The wall of an ROV's dry electronics housing has to keep out fresh water at 10 m depth, 0.1 MPa, and let the crew see a leak inside. Two metal end flanges bear on its ends, 300 mm apart; measured inward from each end, their spigots are 103 mm across for the first 9 mm and then 101.8 mm up to 28 mm, with two O-rings between 12 and 23 mm that stand 103.2 mm across when free and need a 102 mm bore. Three 4 mm shoulder screws, 120° apart and 6 mm from each end, keep the flanges from sliding out, and lined clamps hold the tube at 114 mm outside diameter. Two a year.

Seeing a leak calls for a clear wall, and cast acrylic tube is sold at 114 mm outside and about 100 mm inside. The cast bore varies by more than a millimetre, too much for O-rings, so each end is turned to 102 mm over 29 mm. That leaves 6 mm of wall, which sees 0.1 x 57 / 6 = 1 MPa.

The first 9.5 mm are opened to 103.2 mm, as wide as the free O-rings. They pass the screw holes unsqueezed and cannot be cut there; a 2 mm taper then compresses them.

Acrylic cracks under screw heads, so the holes are 4.5 mm for the 4 mm shoulders and the screws never clamp the wall. They only hold the flanges in handling: at depth, water presses each flange on the tube's end with about 820 N. All end edges are broken by 0.5 mm.

The model, in OpenSCAD:

```openscad
// Hull tube.

$fn = 192;

M4_CLEAR = 4.5;
HULL_L = 300;
HULL_D = 114;
HULL_BORE = 100;
// each end is bored for the O-rings, clear of the cast bore's 98.6 to 101.4
SEAL_D = 102;
SEAL_L = 29;
SEAL_LEAD = 2;
// and wider at first, so that they pass the screw holes unsqueezed
ENTRY_D = 103.2;
ENTRY_L = 9.5;
FLANGE_T = 8;
LOCK_Z = 14;
LOCK_ANGLES = [30, 150, 270];

// A place at radius r whose z points away from the axis.
module radial(angle, z, r) {
    rotate([0, 0, angle]) translate([r, 0, z]) rotate([0, 90, 0]) children();
}

r = HULL_D / 2;
entry = ENTRY_D / 2;
seal = SEAL_D / 2;
e = 0.5;

// One end's section of (radius, z), from the bore to the outside.
end = [
    [HULL_BORE / 2, SEAL_L + e],
    [seal, SEAL_L],
    [seal, ENTRY_L + SEAL_LEAD],
    [entry, ENTRY_L],
    [entry, e],
    [entry + e, 0],
    [r - e, 0],
    [r, e]
];

module tube() {
    difference() {
        rotate_extrude()
            polygon(concat(end, [for (i = [len(end) - 1 : -1 : 0]) [end[i][0], HULL_L - end[i][1]]]));
        for (a = LOCK_ANGLES, z = [LOCK_Z - FLANGE_T, HULL_L - LOCK_Z + FLANGE_T])
            radial(a, z, 0) cylinder(d = M4_CLEAR, h = HULL_D);
    }
}

tube();
```
